Please draw the end washer that keeps a small gear on a servo motor's shaft.

The gear's end face is the datum. The gear has a 22 mm bore with a keyway that reaches 13.7 from the axis, and its tooth roots are 47 across. The shaft ends 4 mm inside the bore, with an M6 thread in its middle. One screw pulls the washer against the gear, and the gear against a collar. The drive reverses at every cycle, at up to 4,500 rpm, in a closed room full of grease. About 11 mm is free beyond the gear, out to 18 mm from the axis. One per robot, 120 a year.

The washer has to bridge a 22 mm hole and press on the gear only. I make it a flat disc of mild steel, laser cut, then drilled and countersunk.

At 33 across it bears on a ring 5 mm wide, covers the keyway, and stays well inside the tooth roots. It is 6 thick, so that it stays stiff over the open bore and a countersunk M6 head sinks in flush. Nothing then stands out to churn the grease, and 5 mm stay free beyond the washer. The hole is central, which keeps it balanced at speed.

CAD program (FreeCAD, mm):

```python
"""Wrist washer."""

import FreeCAD as App
import Part
from FreeCAD import Vector

CLEAR = {3: 3.4, 4: 4.5, 5: 5.5, 6: 6.6, 8: 9, 10: 11, 12: 13.5, 16: 17.5, 20: 22, 24: 26}


def lathed(*profile):
    """The solid that a closed run of (diameter, z) sweeps about z."""
    points = [Vector(d / 2, 0, z) for d, z in profile]
    outline = Part.Face(Part.makePolygon(points + points[:1]))
    return outline.revolve(Vector(0, 0, 0), Vector(0, 0, 1), 360)


shaft = 22
end_screw = 6

washer_d = shaft + 11
washer_thick = end_screw / 2 + 3
hole_d = CLEAR[end_screw]
head_d = 2.24 * end_screw
lead = (head_d - hole_d) / 2

result = lathed(
    (hole_d, 0),
    (hole_d, washer_thick - lead),
    (head_d, washer_thick),
    (washer_d, washer_thick),
    (washer_d, 0),
)
Part.show(result)
```
